Cover for the lithium cell and charger of a glove-mounted controller. The workshop removes it to change the cell; 200 a year.

Datum: front lower thumb-side corner of the controller box beside it, x to the wrist, y to the little finger, z up (mm).
- Base plate at z 0, with M2 screws rising about 3 mm at (−26.6, 8.4), (−26.6, 56.6), (−4.4, 46.6).
- Cell: x −22.7 to −14.7, y 8.5 to 50, up to z 21.
- Charger board: x −9.5 to −7.9, y 6.3 to 36, up to z 22.2; plug sockets reach x −3.1.
- Its USB-C socket, 8.94 × 3.26, stands upright at x −6.3, z 12; the mouth is at y 5 and must take any plug.
- A 2.5 lead, already connected, runs to the controller at y 53.5, z 20.4.
- Below the lead the base plate carries a splash shield: x −6.2 to −4.6, y 50.3 to 58.7, up to z 18.9, with a rib to x −2.2 at its thumb end.
- Room: x −36 to −0.5, y 0 to 65, z up to 30.
- Knocks of 20 N, sweat, drizzle.

The awkward point is that the socket must end flush with the outer wall, yet a cover can't drop straight over it. So the hood comes down 1.8 mm toward the thumb and then slides back over the socket. A shallow groove inside the wall takes the board's edge.

The lead is already in place, so its slot is open at the bottom. It is 5.3 mm wide, which clears the 2.5 mm lead at both ends of that slide, and it also vents the charger. It lies in a recessed rear corner, where the lead has room to leave. The plate's shield stands 0.3 mm outside the slot and covers it up to z 18.9. The top 3.5 mm, round the lead, stays open, so the slot is screened from drizzle but not sealed.

I print it in PETG, roof down, with 1.6 mm walls. The three screw bosses then grow from the roof without support, and run the full height to the plate, so a knock on top goes straight down. Inserts in their feet stand repeated opening.

The USB opening is 9.5 × 3.8 mm. Outside are a thumb lug on the front wall and a fine seam groove.

CAD program (FreeCAD, mm):

```python
"""Cell hood."""

import math

import FreeCAD as App
import Part
from FreeCAD import Vector

WALL = 1.6  # of the hood
PLAY = 0.3  # round the charger board's edge in its groove
LEAD_IN = 0.3
INSERT_D = 3
INSERT_HOLE_L = 4.2
BOSS_D = 6
LEAD_Y, LEAD_Z, LEAD_SLOT, LEAD_D = 53.5, 20.4, 4, 2.5  # where the supply lead crosses between the boxes
BOARD_T = 1.6
USB_H = 3.26
HOOD_X0, HOOD_X1, HOOD_Y0, HOOD_Y1, HOOD_H = -30, -1, 5, 60, 24.6
NOTCH_X, NOTCH_Y = -6.5, 50
HOOD_CORNERS = [(HOOD_X0, HOOD_Y0, 0.8), (HOOD_X1, HOOD_Y0, 0.8), (HOOD_X1, NOTCH_Y, 0.8), (NOTCH_X, NOTCH_Y, 0.4), (NOTCH_X, HOOD_Y1, 4), (HOOD_X0, HOOD_Y1, 0.8)]
HOOD_SCREWS = [(-26.6, 8.4), (-26.6, 56.6), (-4.4, 46.6)]
HOOD_WAY = 1.8  # it is lowered this far toward the thumb, then slid over the socket
HOOD_SLOT_Y, HOOD_SLOT_W, HOOD_SLOT_FLARE = LEAD_Y + HOOD_WAY / 2, LEAD_D + HOOD_WAY + 1, 1  # clears the supply lead at both ends of that slide
HOOD_SEAM_X, HOOD_SEAM_W, HOOD_SEAM_DEPTH = HOOD_X0 + 1.2, 0.5, 0.3  # seam round the front wall
LUG_Y, LUG_W, LUG_OUT, LUG_Z = 11, 6, 4.2, 16.5  # thumb lug on the front wall
CHARGE_Z, CHARGE_W, CHARGE_H = 12, 9.5, 3.8  # opening for USB-C
CHARGER_X = -9.5
CHARGER_Y0 = HOOD_Y0 + 1.3


def outline(corners, inset=0):
    """A right-angled polygon of counterclockwise (x, y, radius) corners, or what lies so far inside it."""
    points = [Vector(x, y, 0) for x, y, _ in corners]
    rounds = []
    for i, (_, _, radius) in enumerate(corners):
        back = (points[i - 1] - points[i]).normalize()
        ahead = (points[(i + 1) % len(points)] - points[i]).normalize()
        side = ahead.cross(back).z  # 1 at an outer corner, -1 at an inner one
        p = points[i] + (back + ahead) * (inset * side)
        radius = max(radius - inset * side, 0)
        middle = p + (back + ahead) * (radius * (1 - math.sqrt(0.5)))
        rounds.append((radius, p + back * radius, middle, p + ahead * radius))
    edges = []
    for i, (radius, start, middle, end) in enumerate(rounds):
        edges.append(Part.LineSegment(rounds[i - 1][3], start).toShape())
        if radius:
            edges.append(Part.Arc(start, middle, end).toShape())
    return Part.Face(Part.Wire(edges))


def prism(points, direction):
    """A polygon extruded along a vector."""
    return Part.Face(Part.makePolygon(points + points[:1])).extrude(direction)


hood = outline(HOOD_CORNERS).extrude(Vector(0, 0, HOOD_H))
hood = hood.makeChamfer(LEAD_IN, [e for e in hood.Edges if e.BoundBox.ZMin > HOOD_H - 0.01])
hood = hood.cut(outline(HOOD_CORNERS, WALL).extrude(Vector(0, 0, HOOD_H - WALL)))

y0, y1, top = HOOD_Y0 + HOOD_SEAM_DEPTH, HOOD_Y1 - HOOD_SEAM_DEPTH, HOOD_H - HOOD_SEAM_DEPTH
seam = [
    (HOOD_Y0 - HOOD_SEAM_DEPTH, 0),
    (HOOD_Y0 - HOOD_SEAM_DEPTH, HOOD_H + HOOD_SEAM_DEPTH),
    (HOOD_Y1 + HOOD_SEAM_DEPTH, HOOD_H + HOOD_SEAM_DEPTH),
    (HOOD_Y1 + HOOD_SEAM_DEPTH, 0),
    (y1, 0),
    (y1, top - LEAD_IN),
    (y1 - LEAD_IN, top),
    (y0 + LEAD_IN, top),
    (y0, top - LEAD_IN),
    (y0, 0),
]
hood = hood.cut(prism([Vector(HOOD_SEAM_X - HOOD_SEAM_W / 2, y, z) for y, z in seam], Vector(HOOD_SEAM_W, 0, 0)))

lug = [(0, 1.2 * LUG_OUT), (-LUG_OUT, 0), (0, -LUG_OUT)]
lug = prism([Vector(HOOD_X0 + x, LUG_Y - LUG_W / 2, LUG_Z + z) for x, z in lug], Vector(0, LUG_W, 0))
bosses = [Part.makeCylinder(BOSS_D / 2, HOOD_H - WALL, Vector(x, y, 0)) for x, y in HOOD_SCREWS]
hood = hood.multiFuse([lug] + bosses).removeSplitter()
for x, y in HOOD_SCREWS:
    hood = hood.cut(Part.makeCylinder(INSERT_D / 2, INSERT_HOLE_L, Vector(x, y, 0)))

# charging port
port = Part.makeBox(CHARGE_H, WALL, CHARGE_W, Vector(CHARGER_X + BOARD_T + USB_H / 2 - CHARGE_H / 2, HOOD_Y0, CHARGE_Z - CHARGE_W / 2))
port = port.makeFillet(1.4, [e for e in port.Edges if e.BoundBox.YLength > WALL / 2])
hood = hood.cut(port)

# groove for the charger's edge
hood = hood.cut(Part.makeBox(BOARD_T + 2 * PLAY, WALL, HOOD_H - WALL, Vector(CHARGER_X - PLAY, CHARGER_Y0 - PLAY, 0)))

# the hood comes down over the supply lead, and the slot vents the charger
slot_h = 2 * LEAD_Z + LEAD_SLOT
slot = Part.makeBox(2 * WALL, HOOD_SLOT_W, slot_h, Vector(NOTCH_X - 2 * WALL, HOOD_SLOT_Y - HOOD_SLOT_W / 2, -slot_h / 2))
slot = slot.makeFillet(LEAD_D / 2, [e for e in slot.Edges if e.BoundBox.XLength > WALL])
flare_h = 3 * HOOD_SLOT_FLARE
low = HOOD_SLOT_W / 2 + HOOD_SLOT_FLARE
high = low - flare_h / math.tan(math.radians(65))
flare = [(-low, 0), (low, 0), (high, flare_h), (-high, flare_h)]
flare = prism([Vector(NOTCH_X - 2 * WALL, HOOD_SLOT_Y + y, z) for y, z in flare], Vector(2 * WALL, 0, 0))
hood = hood.cut(slot.fuse(flare).removeSplitter())

result = hood.removeSplitter()
Part.show(result)
```
